Behind a robot's elbow, the root of the forearm is a hollow casting with a service opening, through which a fuse and cable joints are reached. Design its cover, 60 a year. The casting's barrel is 152 mm across and the opening 136 mm. The rim lies on a plane that crosses the barrel's axis 160 mm from its far end and rises by 16° toward the forearm, which leaves the barrel at 0°. A foam seal on the rim works at 1.4 mm. Three countersunk 3 x 16 mm screws for plastics come in radially through the casting's 8 mm wall at 90°, 180° and 270°, 6.5 mm below the rim. The cover carries no load but gets bumped, is hit by coolant drips, and must have no edges that hurt people.

The cover is a domed shell on a sloping, not quite round rim, with lugs that reach inside. A mould for that can't pay at 60 a year, so I have it sintered from PA12 powder and painted. PA12 is tough enough for bumps, and the powder supports the lugs while they are built.

The wall is 3 mm over the crown, and thickens to about 4.9 mm where the dome rounds over on the forearm's side. The dome starts flush with the casting's outline and rounds over to a gently sloping crown, so there is no edge to catch a hand. At the rim a flange 3 mm thick, about 10 mm wide, presses on the seal.

Three lugs, 14 mm wide and 9 mm thick, hang 15 mm below the rim with 0.3 mm of play in the opening. Each has a 2.4 mm hole for its screw. After the casting's wall and the play, a 16 mm screw has 7.7 mm left to bite into the lug. The outside of the cap stays free of screws. Their holes pass through the casting inside the seal, though, and a bare countersunk head doesn't keep coolant out. So I have each head bedded in soft silicone sealant, renewed whenever the cover has been off. It is a neutral-curing one, since the kind that smells of vinegar gives off acid, which corrodes copper in the cable joints.

CAD program (CadQuery, mm):

```python
"""Knuckle cap."""

import math
import cadquery as cq


def tan(angle):
    return math.tan(math.radians(angle))


def polar(r, angle, z=0):
    return (r * math.cos(math.radians(angle)), r * math.sin(math.radians(angle)), z)


def circle_of(d, n, z=0, start=0):
    """n places on a bolt circle."""
    return [polar(d / 2, start + 360 * k / n, z) for k in range(n)]


CAP_WALL, CAP_SCREW_ANGLES, LIP, LIP_DEPTH = 3, (90, 180, 270), 2, 12
GASKET = 1.4


class KNUCKLE:  # root of the forearm
    r = 76
    wall = 6
    parting = 160
    slant = 16
    top = 182
    top_slant = 12
    cap_edge = 16


def parting(s):
    """The slanted plane between a housing and its cap."""
    c, h, _ = polar(1, s.slant)
    return cq.Plane(origin=(0, 0, s.parting), xDir=(c, 0, h), normal=(-h, 0, c))


def layer(s, low, high):
    """A slab between two levels above the parting plane."""
    return cq.Workplane(parting(s)).workplane(offset=low).rect(4 * s.r, 4 * s.r).extrude(high - low)


def cap_rim(s, n=48):
    """Points round the parting face of a housing."""
    plane = parting(s)
    rim = cq.Edge.makeEllipse(
        s.r / math.cos(math.radians(s.slant)), s.r, plane.origin, plane.zDir, xdir=plane.xDir * -1
    )
    return [p.toTuple() for p in rim.positions([k / n for k in range(n)])]


def dome(s, rim, wall, lift):
    """A cap's body: the rim, drawn in and levelled out toward the crown."""
    sections = []
    for inset, rise in ((0, 0), (0.03, 0.33), (0.14, 0.63), (0.36, 0.85), (0.66, 0.96), (1, 1)):
        k, foot = 1 - inset * s.cap_edge / s.r, s.parting + lift / math.cos(math.radians(s.slant))
        level, slope = foot + rise * (s.top - wall - foot), tan(s.slant) + rise * (tan(s.top_slant) - tan(s.slant))
        points = [cq.Vector(k * x, k * y, level + slope * k * x) for x, y, _ in rim]
        edge = cq.Edge.makeSpline(points, periodic=True, parameters=list(range(len(points) + 1)))
        sections.append(cq.Wire.assembleEdges([edge]))
    return cq.Workplane(obj=cq.Solid.makeLoft(sections))


def opening(s):
    """Radius of the hole under a cap."""
    return s.r - s.wall - LIP


LUG_PLAY, LUG_T = 0.3, 9
s = KNUCKLE

lug = opening(s) - LUG_PLAY

# Hollow dome, with a thicker rim at the gasket
rim = (
    cq.Workplane("XY")
    .circle(s.r + 5)
    .circle(lug - 2)
    .extrude(s.top + 30)
    .intersect(layer(s, -5, GASKET + CAP_WALL))
)
cavity = dome(s, circle_of(2 * (s.r - CAP_WALL - 0.5), 24, start=187), CAP_WALL, -1).cut(rim)
shell = dome(s, cap_rim(s), 0, GASKET).cut(cavity)

# Screw lugs, reaching down inside the housing
barrel = (
    cq.Workplane("XY")
    .circle(lug)
    .extrude(s.top + 30)
    .intersect(layer(s, -LIP_DEPTH - 3, GASKET + CAP_WALL + 1))
)
for angle in CAP_SCREW_ANGLES:
    screw_z = s.parting + polar(s.r, angle)[0] * tan(s.slant) - 6.5
    bore = (
        cq.Workplane(cq.Plane(origin=polar(lug, angle, screw_z), xDir=(0, 0, 1), normal=polar(1, angle)))
        .circle(2.4 / 2)
        .extrude(-LUG_T)
    )
    block = (
        cq.Workplane("XY")
        .box(s.r - lug + LUG_T, 14, s.top + 30, centered=(False, True, False))
        .translate((lug - LUG_T, 0, 0))
        .rotate((0, 0, 0), (0, 0, 1), angle)
        .intersect(barrel)
        .cut(bore)  # the screws' heads are bedded in neutral-curing silicone
    )
    shell = shell.union(block)

result = shell
```
